Black hair sweeps across the forehead of a toy child, and this part is that hair. It lies on a domed, skin-coloured face shell with a 1.9 mm wall, 67 mm wide, whose top edge is 33 mm above the face's middle; round the face stands a hood, whose opening at the brow clears the face's outline by 1.2 mm at its lip and 0.3 mm at the face's back edge, and whose rolled edge there is 21 mm ahead of that back edge. The hair's upper end must vanish inside the hood, and small fingers must not lift it off. Make 200,000 a year.

Moulding the hair as its own piece of black ABS gives a crisp hairline with no masking or spraying on the face. Injection moulding also lets its underside follow the dome, 0.1 mm clear for cement.

It stands 2.2 mm proud of the face, so the hair reads as a separate layer, and its most forward edge is rounded by 1 mm. The hairline's edge leans 3° so that it leaves the mould: it steps back into the hair square to the hairline, 0.05 mm for each millimetre forward, all the way along. If it leaned only up the face, the overhanging side of the middle lock, about 5 mm long, would be undercut by about 1°, or 0.02 mm, and drag in the mould. The outline follows the face's rim and so stays inside the hood's opening. The upper end stops 9 mm ahead of the face's back edge, about 12 mm inside the hood's rolled edge, where neither the end nor the gate mark shows.

Two 2.4 mm pegs, 6 mm apart, go through the face. They set place and angle while the cement dries.

The model, in CadQuery:

```python
"""Fringe. x runs across the face, y up and z forward; the face's middle is at x = 0, y = 173, and its back edge at z = 23."""

import math
import cadquery as cq

DRAFT = 1.0
RIB_DRAFT = 0.6
PEG_D = 2.4
HOOD_OPENING = [(0, 207.4), (8.5, 206.6), (16, 204.2), (23, 200), (29, 194), (32.8, 186.6), (34.4, 179), (34.9, 169), (34.8, 158), (32.2, 149), (24.7, 144.2), (13, 142.1), (0, 141.7)]
FACE_SEAT = 23
FACE_CENTRE = (0, 173)
FACE_DEPTH = 18.5
FACE_GAP = 1.25
CHEEK = (20, 158)
EYE = (14.7, 175.3)
MOUTH = [(-4.6, 152.6), (0, 151), (4.6, 152.6)]
HAIRLINE = [(40, 175), (34.4, 180.8), (27.8, 187), (18.5, 193.5), (9, 198.3), (6.2, 199), (4.5, 198.1), (4.2, 196), (5.1, 193.2), (5.6, 191.2), (4.6, 189.7), (2.4, 189.3),
            (-4.5, 190.6), (-12.3, 194), (-16.8, 197.6), (-19.2, 198.7), (-21.4, 197.3), (-26.7, 191.9), (-33.7, 184.8), (-40, 178)]
FRINGE, FRINGE_FROM, FRINGE_PEGS = 2.2, 32, [(-5, 195.5), (1, 194)]  # pegs


def sin(angle):
    return math.sin(math.radians(angle))


def cos(angle):
    return math.cos(math.radians(angle))


def tan(angle):
    return math.tan(math.radians(angle))


def both(half):
    """A closed outline from its half on +x."""
    return [*half, *[(-p[0], *p[1:]) for p in half[-2:0:-1]]]


def fade(t):
    """From 0 to 1 without a kink."""
    t = min(max(t, 0), 1)
    return t * t * (3 - 2 * t)


def quarter(width, height, full, count):
    """Steps along a quarter oval from (1, 0) to (0, 1), closer where it turns. full: 2 an ellipse, 3 fuller."""
    fine = [(max(cos(90 * fade(k / 360)), 0) ** (2 / full), sin(90 * fade(k / 360)) ** (2 / full)) for k in range(361)]
    run, length = [0], 0
    for a, b in zip(fine, fine[1:]):
        across, up = (a[0] - b[0]) * width, (b[1] - a[1]) * height
        length += math.hypot(across, up)
        run.append(length + math.atan2(across, up) * height / 4)
    return [fine[0], *[fine[min(range(361), key=lambda i: abs(run[i] - run[-1] * k / count))] for k in range(1, count)], (0, 1)]


def dome(rim, centre, depth, full, base, relief, count):
    """Contours of a dome over rim. relief(x, y) lifts the surface."""
    middle, loops = cq.Vector(centre), []
    reach = sum((cq.Vector(p) - middle).Length for p in rim) / len(rim)
    steps = quarter(reach, depth, full, count)
    for size, rise in [*steps[:-1], (steps[-2][0] / 4, (1 - (steps[-2][0] / 4) ** full) ** (1 / full))]:
        size *= 1 - 2 * tan(DRAFT) * rise * depth / reach
        plan = [middle + (cq.Vector(p) - middle) * size for p in rim]
        loops.append([cq.Vector(p.x, p.y, base + rise * (depth + relief(p.x, p.y))) for p in plan])
    return [*loops[:-1], level(loops[-1])]


def level(loop, z=None):
    z = sum(p.z for p in loop) / len(loop) if z is None else z
    return [cq.Vector(p.x, p.y, z) for p in loop]


def heading(before, here, after):
    """The direction of a curve at the middle one of three points."""
    a, b = here - before, after - here
    return (a + b if min(a.Length, b.Length) < 1e-9 else a * (b.Length / a.Length) + b * (a.Length / b.Length)).normalized()


def inset(loops, wall, past=1):
    """The contours of a dome moved inward by wall. The first drops by past and the last stays level."""
    count, moved = len(loops[0]), []
    for k, loop in enumerate(loops):
        below, above = loops[max(k - 1, 0)], loops[min(k + 1, len(loops) - 1)]
        normals = [heading(loop[i - 1], p, loop[(i + 1) % count]).cross(heading(below[i], p, above[i])).normalized() for i, p in enumerate(loop)]
        if k == 0:
            hand = math.copysign(1, normals[0].dot(loop[0] - loop[count // 2]))
        moved.append([p - n * (wall * hand) for p, n in zip(loop, normals)])
    return [level(moved[0], loops[0][0].z - past), *moved[1:-1], level(moved[-1])]


def closed(loop, like):
    """A smooth closed wire through the points, paced as the points of like are spaced."""
    knots = [0]
    for a, b in zip(like, like[1:] + like[:1]):
        knots.append(knots[-1] + (b - a).Length)
    return cq.Wire.assembleEdges([cq.Edge.makeSpline(loop, periodic=True, parameters=knots)])


def evened(loops, count):
    """Contours at even steps on smooth curves through the given ones: a loft through uneven ones waves."""
    run = [0]
    for a, b in zip(loops, loops[1:]):
        run.append(run[-1] + sum((q - p).Length for p, q in zip(a, b)) / len(a))
    rates = [[(q - p) * (1 / (t1 - t0)) for p, q in zip(a, b)] for a, b, t0, t1 in zip(loops, loops[1:], run, run[1:])]
    slopes = [[(p * (t2 - t1) + q * (t1 - t0)) * (1 / (t2 - t0)) for p, q in zip(a, b)] for a, b, t0, t1, t2 in zip(rates, rates[1:], run, run[1:], run[2:])]
    slopes = [[p * 2 - q for p, q in zip(rates[0], slopes[0])], *slopes, [p * 2 - q for p, q in zip(rates[-1], slopes[-1])]]
    out = []
    for i in range(1, count):
        k = max(j for j in range(len(loops) - 1) if run[j] <= run[-1] * i / count)
        step = run[k + 1] - run[k]
        t = (run[-1] * i / count - run[k]) / step
        out.append([a + (b - a) * fade(t) + (p * (1 - t) - q * t) * (t * (1 - t) * step) for a, b, p, q in zip(loops[k], loops[k + 1], slopes[k], slopes[k + 1])])
    return [loops[0], *out, loops[-1]]


def lofted(loops, ruled=False):
    """A solid through the contours."""
    return cq.Solid.makeLoft([closed(loop, loops[0]) for loop in (loops if ruled else evened(loops, max(2 * len(loops), 20)))], ruled)


def shrunk(outline, by):
    """A flat outline's points moved inward."""
    flat = [cq.Vector(p[0], p[1]) for p in outline]
    hand = math.copysign(1, sum(a.x * b.y - a.y * b.x for a, b in zip(flat, flat[1:] + flat[:1])))
    return [p + cq.Vector(0, 0, hand).cross(heading(flat[i - 1], p, flat[(i + 1) % len(flat)])) * by for i, p in enumerate(flat)]


def drafted(outline, z0, z1, draft, true_at):
    """A prism over a smooth outline, which it has at the height true_at. It narrows upward, or widens if draft is negative."""
    return lofted([level(shrunk(outline, (z - true_at) * tan(draft)), z) for z in (z0, z1)], ruled=True)


def post(at, z0, z1, d, draft=RIB_DRAFT):
    """A round post, d across at z0, that widens toward z1."""
    return cq.Solid.makeCone(d / 2, d / 2 + (z1 - z0) * tan(draft), z1 - z0, cq.Vector(at[0], at[1], z0), cq.Vector(0, 0, 1))


def height(solid, x, y):
    """The top of a solid over a point."""
    line = cq.Edge.makeLine(cq.Vector(x, y, 0), cq.Vector(x, y, 100))
    return max(v.Z for v in line.intersect(solid).Vertices())


def face_rim():
    return [(p.x, p.y) for p in shrunk(both(HOOD_OPENING), FACE_GAP)]


def face_relief(x, y):
    """Full cheeks under shallow eye sockets."""
    bump = lambda at, wide, high: math.exp(-((abs(x) - at[0]) / wide) ** 2 - ((y - at[1]) / high) ** 2)
    return 4.2 * bump(CHEEK, 13, 8) - 1.2 * bump(EYE, 11, 8) + 1.2 * bump((0, MOUTH[1][1] + 4), 14, 9)


def face_skin(wall=0):
    loops = dome(face_rim(), FACE_CENTRE, FACE_DEPTH, 2.8, FACE_SEAT, relief=face_relief, count=12)
    return lofted(inset(loops, wall) if wall else loops)


beyond = [(-48, 171), (-60, 190), (-40, 225), (40, 225), (60, 190), (48, 168)]  # closes the hairline's outline, well clear of the face
above_hairline = drafted([*HAIRLINE, *beyond], FACE_SEAT + 0.2, 48, 3, 40)  # steps back square to the hairline, so that no lock is undercut
fringe = cq.Workplane(obj=face_skin(-FRINGE)).intersect(cq.Workplane(obj=above_hairline))
hairline_edge = max(fringe.edges().vals(), key=lambda edge: edge.positionAt(0.5).z)
fringe = (
    fringe.newObject([hairline_edge])
    .fillet(1)
    .intersect(cq.Workplane(obj=drafted(face_rim(), FRINGE_FROM, 50, DRAFT, FRINGE_FROM + 15)))
    .cut(cq.Workplane(obj=face_skin(-0.1)))
)
face = face_skin()
for x, y in FRINGE_PEGS:
    top = height(face, x, y)
    fringe = fringe.union(cq.Workplane(obj=post((x, y), top - 4.5, top + 1.2, PEG_D)))

result = fringe
```
